I need the block that carries the guards and the sensor bumper on one end of a camera dolly. Datum: the front face of the suspension tower, on the centre line, at axle height.

- Tower: 12 mm thick, with 6.6 mm holes at 43 mm to each side, 44 mm up. Screws come from behind.
- Two guard plates lie on top of your part, their undersides 52 mm up. Each has a hole for an M6 screw 37 mm off centre and one for a 5 mm dowel 12 mm off centre, all 49 mm forward.
- The bumper's arm stands against the front, 62 mm forward, with M6 bolts 20 mm to each side, 43 mm up.

Worst load: a 300 N knock straight back on the bumper, 175 mm off centre and 30 mm below the axle. Dry use. Two per vehicle make 100 a year.

A knock on the bumper tries to lever the block off the tower, so its rear face should be wide and tall. It is 104 mm wide and reaches from 24 to 52 mm above the axle. Tipping about its lower edge puts 300 x 54 / 20 / 2 = 400 N on each rear screw. Twisting about its side edge adds 300 x 123 / 95 = 390 N on one. About 0.8 kN is little for an M6.

I mill it from 6061-T6 and anodise it. All M6 threads are 15 mm deep. A pocket from below removes the middle and leaves a 3 mm top, 20 mm side walls behind the rear screws and a 23 mm front wall. The front and top threads and the two dowel holes all lie in that front wall.

The dowel holes are 4.98 mm, a press fit, so the dowels stay in the block when a guard comes off. Toward the front the block narrows to 90 mm.

The model, in build123d:

```python
"""Nose. X runs forward from the axle, so the tower's front face is at X = 61; Y is 0 on the centre line, and Z is 0 at axle height."""

import math
from build123d import *

PRESS = 0.02  # comes off a seat that a dowel is pressed into
CASE_X = (-45, 49)
TOWER_T = 12
TOWER_X = CASE_X[1] + TOWER_T
NOSE_Z, NOSE_X, NOSE_SCREW, DROP_BOLT = (24, 52), 123, (43, 44), (20, 43)
GUARD_X, GUARD_HOLE_X, GUARD_HOLE_Y, GUARD_DOWEL_Y = (96, 121), 110, (37, 62, 87, 112), 12
UNC_3_8, UNC_1_4 = 9.525, 6.35  # camera threads 3/8-16 and 1/4-20
PITCH = {3: 0.5, 4: 0.7, 5: 0.8, 6: 1, 8: 1.25, 12: 1.75, UNC_3_8: 25.4 / 16, UNC_1_4: 25.4 / 20}
X, Y, Z = Vector(1, 0, 0), Vector(0, 1, 0), Vector(0, 0, 1)
SIDES = (1, -1)


def at(point, way=Z, across=None):
    """A place at point whose Z runs along way, and whose X along across."""
    return Location(Plane(point, x_dir=across or (Y if abs(way.X) > 0.9 else X), z_dir=way))


def rect(a0, a1, b0, b1, radius=0):
    return [(a0, b0, radius), (a1, b0, radius), (a1, b1, radius), (a0, b1, radius)]


def other_side(corners, axis=0):
    return [(-a, b, *r) if axis == 0 else (a, -b, *r) for a, b, *r in reversed(corners)]


def symmetric(half, axis=0):
    return half + other_side(half, axis)


def outline(plane, corners):
    """A sketch through corners (a, b), or (a, b, radius) where one is rounded."""
    corners = [c for k, c in enumerate(corners) if math.dist(c[:2], corners[k - 1][:2]) > 1e-6]
    points, runs = [Vector(*c[:2]) for c in corners], []
    for k, corner in enumerate(corners):
        here, radius = points[k], corner[2] if len(corner) > 2 else 0
        back, on = (points[k - 1] - here).normalized(), (points[(k + 1) % len(points)] - here).normalized()
        half = math.radians(back.get_angle(on)) / 2
        reach = radius / math.tan(half)
        runs.append((here + back * reach, here + (back + on).normalized() * (radius / math.sin(half) - radius), here + on * reach) if radius else (here,))
    with BuildSketch(plane) as sketch:
        with BuildLine():
            for before, run in zip(runs[-1:] + runs, runs):
                if (run[0] - before[-1]).length > 1e-6:
                    Line(before[-1], run[0])
                if len(run) == 3:
                    ThreePointArc(*run)
        make_face()
    return sketch.sketch


def pad(plane, corners, start, end, mode=Mode.ADD):
    extrude(outline(plane.offset(start), corners), end - start, dir=plane.z_dir, mode=mode)


def pocket(plane, corners, start, end):
    pad(plane, corners, start, end, Mode.SUBTRACT)


def spin(profile, mode=Mode.ADD):
    """Revolves corners (radius, z) about Z."""
    revolve(outline(Plane.XZ, profile), Axis.Z, mode=mode)


def sink(flank, points, out):
    """Cuts a hole of flank (radius, depth) at each point of a face that looks along out."""
    with BuildPart(mode=Mode.PRIVATE) as cutter, Locations(Location()):
        spin([(0, 0), *[(r, -depth) for r, depth in flank], *([(0, -flank[-1][1])] if flank[-1][0] else [])])
    add([at(point, out) * cutter.part for point in points], mode=Mode.SUBTRACT)


def drill_point(diameter, depth):
    return [(diameter / 2, depth), (0, depth + diameter / 2 / math.tan(math.radians(70)))]


def reamed(diameter, points, out, depth, blind=False, lead=0.4):
    r = diameter / 2
    sink([(r + lead, 0), (r, lead), (r, depth), *([(r - 0.1, depth), *drill_point(diameter - 0.2, depth + 1)] if blind else [])], points, out)


def tapped(m, points, out, depth):
    """A blind thread; its core hole goes three pitches deeper."""
    core = m - PITCH[m]
    sink([(m / 2, 0), (m / 2, depth), (core / 2, depth), *drill_point(core, depth + 3 * PITCH[m])], points, out)


def on_x(x, points):
    return [(x, y, z) for y, z in points]


DROP_BOLTS = [(side * DROP_BOLT[0], DROP_BOLT[1]) for side in SIDES]

with BuildPart() as part:
    pad(Plane.XY, symmetric([(TOWER_X, 52), (GUARD_X[0], 52, 4), (GUARD_X[0] + 6, 45, 6), (NOSE_X, 45, 3)], 1), *NOSE_Z)
    pocket(Plane.XY, rect(TOWER_X + 6, GUARD_X[0] + 4, -32, 32, 6), NOSE_Z[0], NOSE_Z[1] - 3)
    tapped(6, [(TOWER_X, side * NOSE_SCREW[0], NOSE_SCREW[1]) for side in SIDES], -X, 15)
    tapped(6, on_x(NOSE_X, DROP_BOLTS), X, 15)
    tapped(6, [(GUARD_HOLE_X, side * GUARD_HOLE_Y[0], NOSE_Z[1]) for side in SIDES], Z, 15)
    reamed(5 - PRESS, [(GUARD_HOLE_X, side * GUARD_DOWEL_Y, NOSE_Z[1]) for side in SIDES], Z, 8, blind=True)

result = part.part
```
